This is the moving body of a linear slide: it joins a 15 kg tool (600 N down on a corner screw in a crash) to a ball nut (1,080 N) and two ball rows. Heights are from the machine bed.

Tool face at 60 mm: four M5 on 60 × 52 mm, two 5 mm dowels 52 mm apart midway. Nut axis at 28 mm: barrel 24 g6 × 34 mm, M3 screws at ±12 and ±9 mm, grease jet 29.5 mm behind its flange. Ball rows at 11 mm, 40 mm apart, on hardened bars 6 mm high whose backs are 31.6 mm apart; balls return 9 mm further in, through 5 mm sleeves. It runs in a channel 42 mm wide with its floor at 5 mm, then a 32 mm slot between covers 45 mm wide and 50 mm high. A 39 mm strip crosses at 57 mm; its guides, 30 mm wide, sit at 46 mm from 22.5 mm either side of the middle, each on two M2.5 screws at ±7 mm, 33.5 mm from the middle. A cap over the carriage stands at 56.5 mm on four M2.5, 52 × 30 mm. At each end a smaller cap turns the balls round, on two M2.5 at ±5 mm, level with the balls, and two 2 mm pegs at ±7.2 mm, 2.6 mm lower. At the end away from the nut's flange, a plate on M3 screws placed like the nut's presses felt rings into a recess 18 mm across and 3.5 mm deep. Grease enters from one side, and a 3 mm plug shuts its way down at the top. Yearly: 1,500.

Shoe, neck and wings keep one section along the travel, so the slider is extruded in 6063-T6, then milled, drilled and anodised.

The 30 mm neck clears the slot by 1 mm a side and leaves 3 mm beside the nut's pocket. The wings start at 51 mm, above the covers. Six bosses, 13 mm long at 30 mm pitch, carry threads and dowels and set the length at 73 mm. The strip passes between them over a bridge at 56.5 mm.

Past the bridge the corner bosses overhang, with their screws 8 mm out. In a crash that gives 600 × 8 / (10 × 5.5² / 6) = 95 MPa, and 6063-T6 yields at 160 or more.

The bars' seats are 5.95 mm high for a press fit, and a lip is rolled over each. Grease runs across the bridge, down to a groove round the nut, and along a gallery to both ends. That groove leaves only 1.3 mm of wall.

CAD program (build123d, mm):

```python
"""Slider."""

import math
from functools import cache
from build123d import *

PITCH = {2.5: 0.45, 3: 0.5, 4: 0.7, 5: 0.8}
DRILL_POINT = 118
REAM_ROOM = 0.6
LEAD_IN = 0.4
HOLE_EDGE = 0.3
CHANNEL_W = 42
AXIS_Z = 28
TABLE_Z, BOSS_X, BOSS_PITCH, BOSS_W, BOSS_L = 60, 26, 30, 10, 13
BOSSES = [(s * BOSS_X, k * BOSS_PITCH) for s in (-1, 1) for k in (-1, 0, 1)]
TABLE_THREAD, TABLE_PIN_D = 5, 5
SLIDER_L = 2 * BOSS_PITCH + BOSS_L
SLIDER_END = SLIDER_L / 2
WING_X, WING_Z = BOSS_X + BOSS_W / 2, 51
BRIDGE_Z, BRIDGE_L, BRIDGE_R = 56.5, 44, 3.5
BRIDGE_CREST_L, BRIDGE_STEP = 28, 1  # the bridge's ends step down, so that the strip clears them until its guides have worn by 1
NECK_W, SHOE_W, SHOE_LOW, SHOE_HIGH = 30, 38, 5.6, 16.5
FLAG_Y, FLAG_Z, FLAG_THREAD = 7, 53.7, 5
NUT_D = 24
NUT_L = 34
NUT_THREAD = 7
NUT_POCKET = NUT_L + 1
NUT_SCREWS = [(sx * 12, sz * 9) for sx in (-1, 1) for sz in (-1, 1)]
SCREW_WAY_D = 14
OIL_RECESS_D = 18
OIL_RECESS = 3.5
GREASE_D = 2.5
GREASE_DEPTH = 30
GREASE_RING_D = 27.4
GREASE_RING_W = 5
GREASE_RING_LOW = 0.7
GALLERY_D, GALLERY_Z = 3.5, 12.4
PLUG_D = 3
BALL_X = 20
BALL_Z = 11
RACE_BACK = 4.2
RACE_H = 6
RACE_PRESS = 0.05
RACE_SEAT_H, SEAT_MOUTH = RACE_H - RACE_PRESS, CHANNEL_W / 2 - BALL_X
BEVEL_X, BEVEL_ANGLE, NOTCH_Z = 1.6, 30, 4
BEVEL_SLOPE = math.tan(math.radians(BEVEL_ANGLE))
TURN_R = 4.5
SLEEVE_BORE = 5.1
RETURN_X = BALL_X - 2 * TURN_R
TURN_SCREW_X = 5
TURN_THREAD = 7
PEGS = [(s * 7.2, -2.6) for s in (-1, 1)]
PEG_D = 2
PEG_SEAT = 3
GUIDE_Z = 46
GUIDE_X = 7
GUIDE_SCREW_Y = 33.5
GUIDE_THREAD = 4.9
GUIDE_SCREWS = [(sx * GUIDE_X, sy * GUIDE_SCREW_Y) for sx in (-1, 1) for sy in (-1, 1)]
CAP_SCREWS = [(s * BOSS_X, k * BOSS_PITCH / 2) for s in (-1, 1) for k in (-1, 1)]


def across(y):
    """The plane across the travel at y. Its x and y are the slide's x and z, and it faces -y."""
    return Plane.XZ.offset(-y)


def facing(point, way):
    """A place whose z points along way: the mouth of a hole, or the seat of a screw."""
    return Plane(origin=point, z_dir=way).location


def mirrored(half):
    """A whole outline of (x, y, corner radius) from its right half."""
    return [*half, *((-x, y, r) for x, y, r in reversed(half))]


def outline(corners):
    with BuildSketch() as sketch:
        Polygon(*[c[:2] for c in corners], align=None)
        for x, y, r in corners:
            if r:
                fillet(sketch.vertices().sort_by_distance((x, y, 0))[0], r)
    face = sketch.face()
    return face if face.normal_at().Z > 0 else -face


def point_length(d):
    return d / 2 / math.tan(math.radians(DRILL_POINT / 2))


def drill_depth(size, thread):
    return thread + 2 * PITCH[size]


def turned(profile):
    """A solid about z from (radius, z) corners."""
    with BuildPart() as solid:
        with BuildSketch(Plane.XZ):
            Polygon(*profile, align=None)
        revolve(axis=Axis.Z)
    return solid.part


@cache
def tapped(size, thread):
    """A blind tapped hole below z = 0, with its core hole and drill point."""
    core, deep = (size - PITCH[size]) / 2, drill_depth(size, thread)
    return turned([(0, 0), (size / 2, 0), (size / 2, -thread), (core, -thread), (core, -deep), (0, -deep - point_length(2 * core))])


@cache
def reamed(d, depth, room=REAM_ROOM):
    """A blind pin hole below z = 0, with its lead-in and pilot hole."""
    pilot, deep = d / 2 - 0.1, depth + room
    return turned([(0, 0), (d / 2 + HOLE_EDGE, 0), (d / 2, -HOLE_EDGE), (d / 2, -depth), (pilot, -depth), (pilot, -deep), (0, -deep - point_length(2 * pilot))])


@cache
def seat(d, depth):
    """A flat-bottomed bore below z = 0, with a lead-in."""
    return turned([(0, 0), (d / 2 + LEAD_IN, 0), (d / 2, -LEAD_IN), (d / 2, -depth), (0, -depth)])


def race_seats(way, rolled):
    """The seats for the channel's two bars (way 1) or the slider's (way -1). A roller sinks a notch over each, and so closes its lip on the bar's bevel."""
    half, notch = RACE_SEAT_H / 2, SEAT_MOUTH + (BEVEL_X - SEAT_MOUTH) * (BEVEL_SLOPE / 2) ** 0.5
    lip = [(BEVEL_X, half), (0, half - BEVEL_X * BEVEL_SLOPE)] if rolled else [(0, half)]
    shapes = [[(0, -half), (RACE_BACK, -half), (RACE_BACK, half), *lip]]
    if rolled:
        shapes.append([(0, NOTCH_Z - notch), (notch, NOTCH_Z), (0, NOTCH_Z + notch)])
    return [outline([(s * (BALL_X + way * x), BALL_Z + z, 0) for x, z in shape]) for shape in shapes for s in (-1, 1)]


def slider_section(top=TABLE_Z):
    shoe, neck, channel = SHOE_W / 2, NECK_W / 2, BOSS_X - BOSS_W / 2
    return mirrored([(shoe, SHOE_LOW, 0.5), (shoe, SHOE_HIGH, 1), (neck, SHOE_HIGH + 2, 2), (neck, WING_Z, 0.5),
                     (WING_X, WING_Z, 0.5), (WING_X, top, 0), (channel, top, 0), (channel, BRIDGE_Z, 0)])


rolled = True

with BuildPart() as slider:
    with BuildSketch(across(0)):
        add(outline(slider_section()))
        add(race_seats(-1, rolled), mode=Mode.SUBTRACT)
    extrude(amount=SLIDER_END, both=True)
    with BuildSketch(Plane.XY.offset(BRIDGE_Z)):  # gaps between the bosses
        with Locations((0, -BOSS_PITCH / 2), (0, BOSS_PITCH / 2)):
            Rectangle(2 * WING_X, BOSS_PITCH - BOSS_L)
    extrude(amount=TABLE_Z - BRIDGE_Z, mode=Mode.SUBTRACT)
    for floor, left in ((BRIDGE_Z - BRIDGE_STEP, BRIDGE_CREST_L), (GUIDE_Z, BRIDGE_L)):  # the bridge's steps, and beds for the strip guides
        with BuildSketch(Plane.XY.offset(floor)):
            with Locations((0, -SLIDER_END), (0, SLIDER_END)):
                RectangleRounded(2 * BOSS_X - BOSS_W, SLIDER_L - left, BRIDGE_R)
        extrude(amount=TABLE_Z - floor, mode=Mode.SUBTRACT)
    for x, y in BOSSES:  # M5 at the corners, H7 for ISO 2338 dowels in the middle
        size = TABLE_THREAD if y else TABLE_PIN_D
        with Locations((x, y, TABLE_Z)):
            CounterSinkHole(size / 2, size / 2 + HOLE_EDGE, TABLE_Z - WING_Z, 90)
    with Locations(*[(x, y, BRIDGE_Z) for x, y in CAP_SCREWS]):
        Hole(2.5 / 2, BRIDGE_Z - WING_Z)
    with Locations(*[(x, y, GUIDE_Z) for x, y in GUIDE_SCREWS]):
        add(tapped(2.5, GUIDE_THREAD), mode=Mode.SUBTRACT)
    with Locations(facing((0, -SLIDER_END, AXIS_Z), (0, -1, 0))):  # H7 pilot for the nut's g6 barrel
        add(seat(NUT_D, NUT_POCKET), mode=Mode.SUBTRACT)
        Hole(SCREW_WAY_D / 2)
    with Locations(facing((0, SLIDER_END, AXIS_Z), (0, 1, 0))):
        add(seat(OIL_RECESS_D, OIL_RECESS), mode=Mode.SUBTRACT)
    for s in (-1, 1):
        with Locations(*[facing((x, s * SLIDER_END, AXIS_Z + z), (0, s, 0)) for x, z in NUT_SCREWS]):
            add(tapped(3, NUT_THREAD), mode=Mode.SUBTRACT)
        with Locations(*[facing((x, s * SLIDER_END, BALL_Z), (0, s, 0)) for x in (-TURN_SCREW_X, TURN_SCREW_X)]):
            add(tapped(2.5, TURN_THREAD), mode=Mode.SUBTRACT)
        with Locations(*[facing((x, s * SLIDER_END, BALL_Z + z), (0, s, 0)) for x, z in PEGS]):
            add(reamed(PEG_D, PEG_SEAT), mode=Mode.SUBTRACT)
        with Locations(facing((s * RETURN_X, SLIDER_END, BALL_Z), (0, 1, 0))):
            Hole(SLEEVE_BORE / 2)
        with Locations(*[facing((s * WING_X, y, FLAG_Z), (s, 0, 0)) for y in (-FLAG_Y, FLAG_Y)]):  # for a sensor flag or the nipple
            add(tapped(3, FLAG_THREAD), mode=Mode.SUBTRACT)
    with Locations(facing((-WING_X, -FLAG_Y, FLAG_Z), (-1, 0, 0))):  # grease runs across the bridge and down to the nut
        Cylinder(GREASE_D / 2, GREASE_DEPTH, align=(Align.CENTER, Align.CENTER, Align.MAX), mode=Mode.SUBTRACT)
    with Locations((0, -FLAG_Y, BRIDGE_Z)):
        Hole(PLUG_D / 2, BRIDGE_Z - AXIS_Z)
    with BuildSketch(across(-FLAG_Y)):  # round the nut, in a groove that lies low enough to open into the gallery
        with Locations((0, AXIS_Z - GREASE_RING_LOW)):
            Circle(GREASE_RING_D / 2)
    extrude(amount=GREASE_RING_W / 2, both=True, mode=Mode.SUBTRACT)
    with Locations(facing((0, SLIDER_END, GALLERY_Z), (0, 1, 0))):  # and along the gallery to both ends
        Hole(GALLERY_D / 2)

result = slider.part
```
